This sleeve encloses the right knee drive of an exoskeleton and leads its wires in from the thigh above. From the drive's axis (x down, y forward) and mounting face (z outward), the drive is up to 105 mm across, offers four M3 screw places on a 96 mm circle at ±67.5° and ±157.5° with their seat at z = 49.8, and is closed by a snap-on cap of 112 mm diameter that rests at z = 89 with an 8 mm spigot of 106.2 mm, grooved 0.45 mm deep around z = 84.7. Upward, the sleeve must stay inside the thigh cover, which is 93 mm wide inside with its roof at z = 35.5, ends 312 mm below the hip and has screw bosses down to 169 mm, while the knee is set anywhere from 370 to 490 mm below the hip; the shank's cover, swinging back 110°, brings a corner to 40 mm behind the thigh's centre line. The thigh cover's floor lies at z = 1, and in a gap along its middle the thigh link's collar, 44 mm wide, stands out to z = 3. It carries no drive load, only knocks, and 100 are made a year.

A drum with a long hollow neck and lugs inside would need a mould with several cores, which 100 a year do not justify. Sintered PA12 makes it in one piece and is tough enough for knocks.

The drum is 112 mm across with a 2.5 mm wall, which clears the drive by 1 mm. Four inner lugs, 4 mm thick, take the screws, so none shows outside. Three short beads, each 10° long, snap into the cap's groove; the wall between them can give. A notch over one bead admits a blade to lift the cap.

The neck reaches 190 mm up from the axis. At the longest setting 12 mm still lie inside the thigh cover, and at the shortest it stops 11 mm short of the bosses. Its top lies at z = 34, which leaves 1.5 mm under the cover. In front it extends 44 mm from the centre line but behind only 36 mm, as the shank's cover would otherwise hit it at full bend. Its floor, 1 mm above the cover's, is open 48 mm wide for the wires and for the link's collar, which it clears by 2 mm on each side.

CAD program (FreeCAD, mm):

```python
"""Right knee sleeve."""

import FreeCAD as App
import Part
from FreeCAD import Vector

CASE_R = 48
CUP_Z = 20
SPLINE_Z = CUP_Z + 21.8
CASE_Z, CASE_FLANGE_T = SPLINE_Z + 4, 4  # where gear housing and motor housing meet
NOTCH_R = 45
DRUM_R, WALL, SLEEVE_FROM, SLEEVE_TO = 56, 2.5, 2, 89
BEAD = 0.8
BEAD_Z = 84.5
BEAD_ARC = 10
PRY_W, PRY_DEPTH = 8, 1.5  # a notch over one bead, for a blade to lift the cap
KNEE_NECK = dict(length=190, front=44, rear=36, top=34, pry=240)
LINK_W = 44
ORIGIN, UP = Vector(0, 0, 0), Vector(0, 0, 1)

SLEEVE_ANGLES = (67.5, 157.5, -157.5, -67.5)
DRUM_BORE_R = DRUM_R - WALL
BEAD_SECTION = [(DRUM_BORE_R + 0.5, BEAD_Z - 1.8), (DRUM_BORE_R - BEAD, BEAD_Z - 0.5), (DRUM_BORE_R - BEAD, BEAD_Z), (DRUM_BORE_R + 0.5, BEAD_Z + 2.6)]
SLEEVE_LUG_T = 4
SLEEVE_HOLE_D = 3.4  # M3 clearance


def polygon(points):
    """The face inside these corners."""
    return Part.Face(Part.makePolygon([*points, points[0]]))


def neck_prism(length, y, z, chamfer):
    """A bar along X that ends at the drum's axis, with its two top edges chamfered."""
    section = [(y[0], z[0]), (y[1], z[0]), (y[1], z[1] - chamfer), (y[1] - chamfer, z[1]), (y[0] + chamfer, z[1]), (y[0], z[1] - chamfer)]
    return polygon([Vector(-length, a, b) for a, b in section]).extrude(Vector(length, 0, 0))


def drum_sleeve(length, front, rear, top, pry):
    """The red drum, with the neck that leads the wires in from the link above."""
    lug_z, opening = CASE_Z + CASE_FLANGE_T, min(front - WALL, LINK_W / 2 + 2)
    height = SLEEVE_TO - SLEEVE_FROM
    base = Vector(0, 0, SLEEVE_FROM)

    drum = Part.makeCylinder(DRUM_R, height, base)
    neck = neck_prism(length, (-rear, front), (SLEEVE_FROM, top), 6)
    bottom_edges = [e for e in neck.Edges if abs(e.Length - length) < 1e-6 and e.CenterOfMass.z < SLEEVE_FROM + 0.001]
    neck = neck.makeFillet(1, bottom_edges)
    sleeve = drum.fuse(neck).removeSplitter()

    room = neck_prism(length, (WALL - rear, front - WALL), (SLEEVE_FROM + 2, top - WALL), 4.5)
    slot = Part.makeBox(length, 2 * opening, 2, Vector(-length, -opening, SLEEVE_FROM))
    sleeve = sleeve.cut(room).cut(slot)

    bore = Part.makeCylinder(DRUM_BORE_R, height, base)
    lead_in = Part.makeCone(DRUM_BORE_R + 0.6, DRUM_BORE_R, 0.6, base)
    sleeve = sleeve.cut(bore).cut(lead_in)

    bead = polygon([Vector(r, 0, z) for r, z in BEAD_SECTION]).revolve(ORIGIN, UP, BEAD_ARC)
    beads = [bead.rotated(ORIGIN, UP, k * 120 - BEAD_ARC / 2) for k in range(3)]

    lug = Part.makeBox(DRUM_R - 1 - NOTCH_R, 10, SLEEVE_LUG_T, Vector(NOTCH_R, -5, lug_z))
    lug = lug.makeFillet(1.5, [e for e in lug.Edges if e.BoundBox.ZLength > SLEEVE_LUG_T / 2])
    lug = lug.cut(Part.makeCylinder(SLEEVE_HOLE_D / 2, SLEEVE_LUG_T, Vector(CASE_R, 0, lug_z)))
    lugs = [lug.rotated(ORIGIN, UP, angle) for angle in SLEEVE_ANGLES]
    sleeve = sleeve.multiFuse(beads + lugs)

    notch = Part.makeBox(DRUM_R + 1, PRY_W, PRY_DEPTH, Vector(0, -PRY_W / 2, SLEEVE_TO - PRY_DEPTH))
    return sleeve.cut(notch.rotated(ORIGIN, UP, pry)).removeSplitter()


result = drum_sleeve(**KNEE_NECK)
Part.show(result)
```
